- Job: last-resort energy absorber at the end of a robot's swivel travel. It is used once, then renewed.
- It sits loose on a fixed rod of 25 mm, with one end against a flat iron wall (datum).
- A 3 mm buffer washer, 36 mm across, rests on its other end, 44 mm from the wall. A sliding steel block strikes the washer squarely, at 0.8 m/s.
- Energy: about 2,400 J, within 32 mm of travel. The force must stay under 100 kN to spare the wall.
- Room round the rod's axis: 26 mm to each side, 24 mm below. Above it is open, but a lug of the turning robot passes 22 mm over the axis. The side walls meet the end wall in corners of 10 mm radius, so the end wall is flat for only 16 mm to each side.
- It stands for years in dust and splashes before it is needed.
- 600 a year.

A plain tube that folds up lengthwise absorbs energy at a fairly even force, and needs only two saw cuts. Soft-annealed S235 precision tube can fold without splitting.

I choose 32 mm outside and a 3 mm wall. The 26 mm bore slides over the rod, which also keeps the folding tube in line. The section is π x 29 x 3 = 273 mm². I estimate a mean folding force of 80 kN, or 293 MPa on that section; a press test must confirm it. The wall's limit also holds for the peak at the first fold: 100 kN are 366 MPa, and S235 has a tensile strength of 360 MPa or more, so the test must show that the peak stays below 100 kN. The press must close at the block's 0.8 m/s, since mild steel resists a blow more than a slow squeeze. Over 30 mm this takes 80 x 30 = 2,400 J and leaves 14 mm for the folded metal.

The length is 44 mm, so the tube fills the gap and takes up the blow at once. Outside it, 10 mm stay free at the sides, 8 mm below and 6 mm under the passing lug. In the last 10 mm before the wall the corners narrow the sides: 7 mm are free 3 mm from the wall, and none at the wall itself. The press test must also show that the folds fit there, so its rig needs the same corners. Zinc plating guards it against rust.

The part in build123d (millimetres):

```python
"""Crush tube."""

import math
from build123d import *

CRUSH_TUBE = (32, 3, 44)


def outline(points):
    """A face through corners (x, y), (x, y, radius) or (x, y, -chamfer)."""
    spots, edges, runs = [Vector(*p[:2]) for p in points], [], []
    for k, (here, point) in enumerate(zip(spots, points)):
        size = point[2] if len(point) > 2 else 0
        back, on = (spots[k - 1] - here).normalized(), (spots[(k + 1) % len(spots)] - here).normalized()
        half = math.radians(back.get_angle(on)) / 2
        reach = size / math.tan(half) if size > 0 else -size
        runs.append((here + back * reach, here + (back + on).normalized() * (size / math.sin(half) - size) if size > 0 else None, here + on * reach))
    for (start, crown, end), following in zip(runs, runs[1:] + runs[:1]):
        if (end - start).length > 1e-6:
            edges.append(Edge.make_line(start, end) if crown is None else Edge.make_three_point_arc(start, crown, end))
        if (following[0] - end).length > 1e-6:
            edges.append(Edge.make_line(end, following[0]))
    face = Face(Wire(edges))
    return face if face.normal_at().Z > 0 else -face


def spin(profile, plane=Plane.XY, mode=Mode.ADD):
    """Revolves a profile about a plane's z."""
    revolve(Plane(plane.origin, x_dir=plane.x_dir, z_dir=-plane.y_dir) * outline(profile), Axis(plane.origin, plane.z_dir), mode=mode)


def sleeve(bore, d, start, end, edge=0):
    """The profile of a plain ring."""
    return [(bore / 2, start, -edge), (d / 2, start, -edge), (d / 2, end, -edge), (bore / 2, end, -edge)]


d, wall, length = CRUSH_TUBE
with BuildPart() as tube:
    spin(sleeve(d - 2 * wall, d, 0, length))

result = tube.part
```
